A line camera looks down on a food conveyor from a bridge, and one leg on each side of the belt carries it. Heights are from the floor and widths from the leg's centre line: the conveyor's side plate offers M6 nuts at ±55 mm, 725 and 790 mm up; the camera, 4.5 kg, has M6 threads at ±25 mm, 1,160 mm up; and a sheet cover of about 7 kg, 182 mm wide inside with 22 mm corners, drops over both legs from 1,058 to 1,309 mm and is held from its sides by M4 screws at 1,100 and 1,275 mm. Up to three cables leave just below the cover through M12 × 1.5 glands. People lean on the bridge with 100 N across the belt, everything is wiped down, and 400 legs a year are wanted.

A flat plate does the whole job, because the nuts, the camera and the cover all lie in or square to one plane. I laser-cut it from 8 mm stainless 304, which stands wiping without paint.

The lower part is 155 mm wide, to take the screws at ±55 mm. At 1,073 mm, hidden 15 mm up inside the cover, it widens to 181 mm, with the same 22 mm corners as the cover. That gives 0.5 mm of play on each side; at the full 182 mm there would be none, and a cover bent a few tenths of a millimetre tight would not drop over it. The cover's M4 screws go into the plate's edges, where 8 mm leaves 2 mm beside each thread.

The thickness also settles the sway. Each leg takes 50 N at the cover's top, 519 mm above the upper nuts, and even as a free cantilever bends only about 2 mm. Three gland threads sit at 1,040 mm, below the cover's rim.

The model, in CadQuery:

```python
"""Scanner leg."""

import cadquery as cq

PITCH = {3: 0.5, 4: 0.7, 5: 0.8, 6: 1, 8: 1.25, 10: 1.5, 12: 1.75, 16: 2, 30: 3.5}  # ISO 261 coarse threads
CLEAR = {3: 3.4, 4: 4.5, 5: 5.5, 6: 6.6, 8: 9, 10: 11, 12: 13.5, 16: 17.5}  # ISO 273 clearance holes
EDGE_BREAK = 0.3  # cut edges of pieces too large to tumble are brushed or filed off by so much
BOTH = (-1, 1)


def grid(us, vs):
    return [(u, v) for u in us for v in vs]


def pair(half, middle=0):
    return (middle - half, middle + half)


def row(count, pitch, middle=0):
    return [middle + (k - (count - 1) / 2) * pitch for k in range(count)]


SKIN_T = 2
SCANNER_W = 186
SCANNER_Z = (1058, 1309)
SCANNER_R = 22
COVER_PLAY = 0.5  # on each side, so that a cover bent slightly tight still drops over the leg
LEG_W, LEG_T, LEG_BOTTOM = 155, 8, 700
LEG_SCREWS, CAMERA_SCREWS, SCANNER_SCREW_Z = grid(pair(55), (725, 790)), grid(pair(25), [1160]), (1100, 1275)
LEG_GLANDS = grid(row(3, 32, 20), [1040])


def tap(body, plane, points, d, depth):
    """Blind threads, with the core hole two pitches deeper."""
    pitch = PITCH[d]
    thread = cq.Workplane(plane).pushPoints(points).circle(d / 2).extrude(-depth)
    core = cq.Workplane(plane).pushPoints(points).circle((d - pitch) / 2).extrude(-(depth + 2 * pitch))
    return body.cut(thread).cut(core)


def mirrored(points):
    """The right half of an outline, and its mirror image."""
    return [*points, *[(-u, v) for u, v in reversed(points)]]


def make_scanner_leg(edge_break=EDGE_BREAK):
    inside, (low, high) = SCANNER_W / 2 - SKIN_T - COVER_PLAY, SCANNER_Z
    step = low + 15
    face = cq.Plane(origin=(0, LEG_T / 2, 0), xDir=(1, 0, 0), normal=(0, -1, 0))

    leg = (
        cq.Workplane(face)
        .polyline(mirrored([(LEG_W / 2, LEG_BOTTOM), (LEG_W / 2, step), (inside, step), (inside, high - SKIN_T - 1)]))
        .close()
        .extrude(LEG_T)
    )
    leg = leg.edges("|Y").edges("<Z").fillet(3)
    leg = leg.edges("|Y").edges(">Z").fillet(SCANNER_R)
    inner_corners = cq.selectors.BoxSelector(
        (-LEG_W / 2 - 1, -LEG_T, step - 1), (LEG_W / 2 + 1, LEG_T, step + 1)
    )
    leg = leg.edges("|Y").edges(inner_corners).fillet(4)

    leg = leg.cut(cq.Workplane(face).center(0, 832).slot2D(92, 12).extrude(LEG_T))
    leg = leg.cut(cq.Workplane(face).center(-45, LEG_GLANDS[0][1]).slot2D(30, 12).extrude(LEG_T))
    if edge_break:
        leg = leg.faces("|Y").edges().chamfer(edge_break)

    leg = leg.cut(cq.Workplane(face).pushPoints(LEG_SCREWS + CAMERA_SCREWS).circle(CLEAR[6] / 2).extrude(LEG_T))
    leg = leg.cut(cq.Workplane(face).pushPoints(LEG_GLANDS).circle(12 / 2).extrude(LEG_T))
    for side in BOTH:
        edge = cq.Plane(origin=(side * inside, 0, 0), xDir=(0, side, 0), normal=(side, 0, 0))
        leg = tap(leg, edge, grid([0], SCANNER_SCREW_Z), 4, 11)
    return leg


result = make_scanner_leg()
```
